Design the box on top of a servo motor in which the customer's cables end. Datum: on its seat on the motor, midway between the four screws that hold it; x runs toward the rear, y across.

Seat: flat from x = -33 to 28, behind a step of 1.1 mm up to the motor's housing; M4 threads at (±19.5, ±27.5), an M4 earth thread at (-6, 27.5), and two 19 mm holes at (-13, ±13), through which leads rise in grommets for 15 mm holes in a 6.5 mm wall. A 1.5 mm foam gasket is to be pressed to 1 mm.

Inside: a terminal board on two M3 screws at (8, ±26.5). Toward the flange: a Pg21 entry, and a 12-pin receptacle needing a 20 mm hole and M2.5 screws on a 19.8 square. At one side: Pg9. On top: a lid with four M4 screws.

Room: 75 along, 90 across, 50 high. The earth path must stay bare metal. IP64. 5,000 a year.

The box is an open tray with bosses, die cast in A380 and parted at the rim. It is 41 high, about 56 x 70 at the foot and 65 x 79 at the rim, so the sloping walls draw easily.

Cable entries need an upright face and length for thread. Pads fill out the slope; milled flat, they give about 6 mm of wall at the Pg21 entry and 5 mm at the Pg9, nearly four turns each. The receptacle's screw holes are drilled 6.2 mm deep, and its upper ones would break through the wall. Two ribs inside keep them blind, so no coolant follows the threads.

Under the floor, five round stops stand 1 mm proud and set the gasket's squeeze. Two collars, 18.6 mm at the floor and 18.2 mm at the tip, enter the 19 mm holes; they guide the box on and hold the grommets, and the M4 screws, with 0.5 mm of play, set its place. Stops, screw seats and the top of the earth boss are milled bright and masked from paint. Four corner posts take the lid's screws in blind threads.

The part in CadQuery (millimetres):

```python
"""Terminal box. z = 0 is the underside of its floor, 1 above the seat on the motor; x and y count from the seat's datum."""

from math import radians, tan
import cadquery as cq

GASKET_FITTED = 1
STOP = 7
STOCK = 0.5  # on cast faces that are machined
CLEARANCE = {3: 3.4, 4: 4.5, 5: 5.5}
TAP_DRILL = {2.5: 2.05, 3: 2.5, 4: 3.3, 5: 4.2, 6: 5, 8: 6.8}
SHELL_DRAFT, CORE_DRAFT = 0.7, 1  # degrees by which cast faces lean to leave the die
CAP_DRAFT = 4
BOX_RIM = (65, 79)
BOX_HIGH = 41
BOX_CORNER = 3
BOX_TAPER = 6.5
BOX_FOOT = tuple(side - 2 * BOX_HIGH * tan(radians(BOX_TAPER)) for side in BOX_RIM)
FRONT_PAD, SIDE_PAD, BACK_PAD, ENTRY_HIGH = 67, 28, 22, 21.5
BOX_MOUTH, BOX_FLOOR, BOX_FLOOR_THICK = (57, 73), (49, 64), 3.5
BOX_SCREWS = (39, 55)
LEAD_HOLE_AT = (-13, 13)
COLLAR = 18.6
COLLAR_LONG = 3
LEAD_HOLE = 14.5
LID_SCREWS = (56, 70)
LID_POST = 9
POWER_ENTRY, POWER_ENTRY_AT = 28.3, 16  # DIN 40430 Pg21
SIDE_ENTRY = 15.2  # DIN 40430 Pg9
CONNECTOR_AT, CONNECTOR_HOLE, CONNECTOR_SCREWS, CONNECTOR_SCREW = -19.5, 20, 19.8, 2.5  # M23 flange receptacle
CONNECTOR_RIB, CONNECTOR_WALL, CONNECTOR_RIB_HIGH, CONNECTOR_TAP_DEEP, CONNECTOR_DRILL_DEEP = 5, 8, 36, 5.4, 6.2
TERMINAL_SCREWS = (8, 53)
TERMINAL_BOSS = 7
TERMINAL_BOSS_HIGH = 6.5
EARTH_AT = (-6, BOX_SCREWS[1] / 2)
EARTH_BOSS = 9
EARTH_FACE = 10
EARTH_HIGH = 11
EARTH_BAY = (22, 36)  # cores out the far pad, behind the earth boss: wide, reach
BOX_SCREW_SEAT = 3
SPOT_FACE = 8.5


def lean(height, angle):
    return height * tan(radians(angle))


def corners(wide, high=None):
    return [(i * wide / 2, j * (high or wide) / 2) for i, j in ((1, 1), (-1, 1), (-1, -1), (1, -1))]


def block(foot, foot_corner, foot_z, rim, rim_corner):
    """A block with rounded corners and sloping walls, from its foot up to the box's rim."""
    low = cq.Sketch().rect(*foot).vertices().fillet(foot_corner)
    high = cq.Sketch().rect(*rim).vertices().fillet(rim_corner)
    return (
        cq.Workplane("XY")
        .placeSketch(
            low.moved(cq.Location(cq.Vector(0, 0, foot_z))),
            high.moved(cq.Location(cq.Vector(0, 0, BOX_HIGH))),
        )
        .loft(ruled=True)
    )


def drafted(rim, corner, foot_z, draft):
    """A block that narrows evenly from the box's rim down to its foot."""
    less = lean(BOX_HIGH - foot_z, draft)
    return block([side - 2 * less for side in rim], corner - less, foot_z, rim, corner)


def pin(tip, tip_z, root_z, draft):
    """A round boss or core pin that widens from its tip to its root."""
    root = tip / 2 + lean(abs(root_z - tip_z), draft)
    return (
        cq.Workplane("XZ")
        .polyline([(0, tip_z), (tip / 2, tip_z), (root, root_z), (0, root_z)])
        .close()
        .revolve(360, (0, 0, 0), (0, 1, 0))
    )


def tapped(size, tap_deep, drill_deep):
    """A blind tapped hole, from z = 0 downward, ending in the drill's point."""
    core = TAP_DRILL[size] / 2
    return (
        cq.Workplane("XZ")
        .polyline([(0, 0), (size / 2, 0), (size / 2, -tap_deep), (core, -tap_deep), (core, -drill_deep), (0, -drill_deep - lean(core, 31))])
        .close()
        .revolve(360, (0, 0, 0), (0, 1, 0))
    )


def copies(tool, points, plane="XY", origin=(0, 0, 0)):
    """The same boss, pin or hole at several points of a plane."""
    shape = tool.val()
    return cq.Workplane(plane, origin=origin).pushPoints(points).eachpoint(lambda place: shape.moved(place), True)


BOX_SCREW_HOLES = corners(*BOX_SCREWS)
BOX_STOPS = [*BOX_SCREW_HOLES, EARTH_AT]
LEAD_HOLES = [(LEAD_HOLE_AT[0], way * LEAD_HOLE_AT[1]) for way in (1, -1)]  # power, signal
LID_HOLES = corners(*LID_SCREWS)
CONNECTOR_HOLES = [(CONNECTOR_AT + y, ENTRY_HIGH + z) for y, z in corners(CONNECTOR_SCREWS)]
TERMINAL_HOLES = [(TERMINAL_SCREWS[0], way * TERMINAL_SCREWS[1] / 2) for way in (1, -1)]
LID_TAP_DEEP, LID_DRILL_DEEP = 7.8, 9.5
FRONT_FACE, SIDE_FACE = -BOX_RIM[0] / 2, -BOX_RIM[1] / 2


def box_pad(wide, reach):
    """An upright pad on the sloping wall, toward +x, for a cable entry."""
    return drafted((reach, wide), 1, 0, SHELL_DRAFT).translate((reach / 2, 0, 0))


def box_room():
    room = block(BOX_FLOOR, 3, BOX_FLOOR_THICK, BOX_MOUTH, 3)
    room = room.union(drafted(EARTH_BAY, 3, BOX_FLOOR_THICK, CORE_DRAFT).translate((0, EARTH_BAY[1] / 2, 0)))
    room = room.cut(copies(pin(LID_POST, BOX_HIGH, BOX_FLOOR_THICK, CORE_DRAFT), LID_HOLES))
    room = room.cut(copies(pin(TERMINAL_BOSS, TERMINAL_BOSS_HIGH, BOX_FLOOR_THICK, CAP_DRAFT), TERMINAL_HOLES))
    room = room.cut(copies(pin(EARTH_BOSS, EARTH_HIGH + STOCK, BOX_FLOOR_THICK, CAP_DRAFT), [EARTH_AT]))
    # two ribs keep the holes of the connector's screws blind
    run = CONNECTOR_WALL - CONNECTOR_RIB / 2
    high = CONNECTOR_RIB_HIGH - BOX_FLOOR_THICK
    root = CONNECTOR_RIB + 2 * lean(high, SHELL_DRAFT)
    for y, _ in CONNECTOR_HOLES[:2]:
        rib = (
            cq.Workplane("XY", origin=(FRONT_FACE + run / 2, y, BOX_FLOOR_THICK))
            .slot2D(run + root, root)
            .extrude(high, taper=SHELL_DRAFT)
        )
        room = room.cut(rib)
    return room


def cast_terminal_box():
    """Die casting, parted at the rim."""
    box = block(BOX_FOOT, BOX_CORNER, 0, BOX_RIM, BOX_CORNER)
    for angle, wide, reach in ((180, FRONT_PAD, 1.6 * STOCK - FRONT_FACE), (270, SIDE_PAD, 1.6 * STOCK - SIDE_FACE), (0, BACK_PAD, -FRONT_FACE), (90, SIDE_PAD, -SIDE_FACE)):
        box = box.union(box_pad(wide, reach).rotate((0, 0, 0), (0, 0, 1), angle))
    box = box.cut(box_room())
    box = box.union(copies(pin(STOP, -GASKET_FITTED - STOCK, 0, CAP_DRAFT), BOX_STOPS))
    # two collars guide the box onto its seat, and take the leads' grommets
    box = box.union(copies(pin(COLLAR - 2 * lean(COLLAR_LONG, CAP_DRAFT), -COLLAR_LONG, 0, CAP_DRAFT), LEAD_HOLES))
    return box.cut(copies(pin(LEAD_HOLE, -COLLAR_LONG, BOX_FLOOR_THICK, CAP_DRAFT), LEAD_HOLES))


# the front and side pads are milled flat
box = cast_terminal_box().intersect(
    cq.Workplane("XY").box(100, 100, 100, centered=False).translate((FRONT_FACE, SIDE_FACE, -10))
)
for y, d in ((POWER_ENTRY_AT, POWER_ENTRY), (CONNECTOR_AT, CONNECTOR_HOLE)):
    box = box.cut(cq.Workplane("ZY", origin=(FRONT_FACE, y, ENTRY_HIGH)).circle(d / 2).extrude(-9))
box = box.cut(
    copies(
        tapped(CONNECTOR_SCREW, CONNECTOR_TAP_DEEP, CONNECTOR_DRILL_DEEP),
        [(z, y) for y, z in CONNECTOR_HOLES],
        "ZY",
        (FRONT_FACE, 0, 0),
    )
)
box = box.cut(cq.Workplane("XZ", origin=(0, SIDE_FACE, ENTRY_HIGH)).circle(SIDE_ENTRY / 2).extrude(-9))
box = box.cut(copies(tapped(4, LID_TAP_DEEP, LID_DRILL_DEEP), LID_HOLES, origin=(0, 0, BOX_HIGH)))
# the earth's path is milled bright and masked: the stops, the seats of the box's screws and the top of the earth boss
for places, z, d in ((BOX_STOPS, -GASKET_FITTED - 1, SPOT_FACE), (BOX_SCREW_HOLES, BOX_SCREW_SEAT, SPOT_FACE), ([EARTH_AT], EARTH_HIGH, EARTH_FACE)):
    box = box.cut(cq.Workplane("XY", origin=(0, 0, z)).pushPoints(places).circle(d / 2).extrude(1))
for places, d in ((BOX_STOPS, CLEARANCE[4]), (TERMINAL_HOLES, 3)):
    box = box.cut(cq.Workplane("XY").pushPoints(places).circle(d / 2).extrude(EARTH_HIGH + 1, both=True))

result = box
```
